Below the dashboard of an open tractor a gap remains between the floor's raised tunnel and the console, and boots and dirt get in. Close it.

- The tunnel's top is flat, 340 mm wide and of 6 mm steel
- In front stands an upright steel wall
- The console's underside is 147 mm above the tunnel at the wall and rises 4° toward the driver
- Two M12 bolts stand in the tunnel 161 mm behind the wall, 90 mm to each side of the middle; a socket must fit over them
- Only knocks from boots; rain and washing
- One per tractor

A sheet folded into a U, open toward the wall, closes the gap on three sides with two bends. Mild steel of 2 mm takes a kick, because the bends stiffen its corners. It is laser cut, folded on the brake and welded to the floor, so it needs no screws.

It stands 145 mm high at the wall, 2 mm short of the console. The top edge rises 4° with the console, to 154 mm at the driver's end, so the slit stays at about 2 mm and keeps out clods as well as boots. Over a straight edge it would grow to about 11 mm toward the driver and let dirt in, and the laser cuts a sloping edge as easily as a straight one. The console must be slid on along that slope, because coming in level it would strike the higher end.

The depth is 135 mm. The M12 bolts are 161 mm from the wall, and a socket about 26 mm across still passes behind the sheet. At 270 mm wide it stays well within the tunnel's flat top.

The model, in CadQuery:

```python
"""Pedestal."""

import math
import cadquery as cq

PANEL_SHEET = 2
PEDESTAL, PEDESTAL_HIGH, CONSOLE_RISE = 135, 145, 4  # depth, height at the wall, and the slope of the console's underside in degrees


def make_pedestal():
    rise = math.tan(math.radians(CONSOLE_RISE))
    top = PEDESTAL_HIGH + (PEDESTAL - 5) * rise  # the edge runs level from just before the bends
    inside = (
        cq.Workplane("XY")
        .box(PEDESTAL - PANEL_SHEET, 270 - 2 * PANEL_SHEET, top, centered=(False, True, False))
        .edges("|Z and >X")
        .fillet(PANEL_SHEET)
    )
    above = (
        cq.Workplane("XZ")
        .polyline([
            (-10, PEDESTAL_HIGH - 10 * rise),
            (150, PEDESTAL_HIGH + 150 * rise),
            (-10, PEDESTAL_HIGH + 150 * rise),
        ])
        .close()
        .extrude(140, both=True)
    )
    return (
        cq.Workplane("XY")
        .box(PEDESTAL, 270, top, centered=(False, True, False))
        .edges("|Z and >X")
        .fillet(2 * PANEL_SHEET)
        .cut(inside)
        .cut(above)
    )


result = make_pedestal()
```
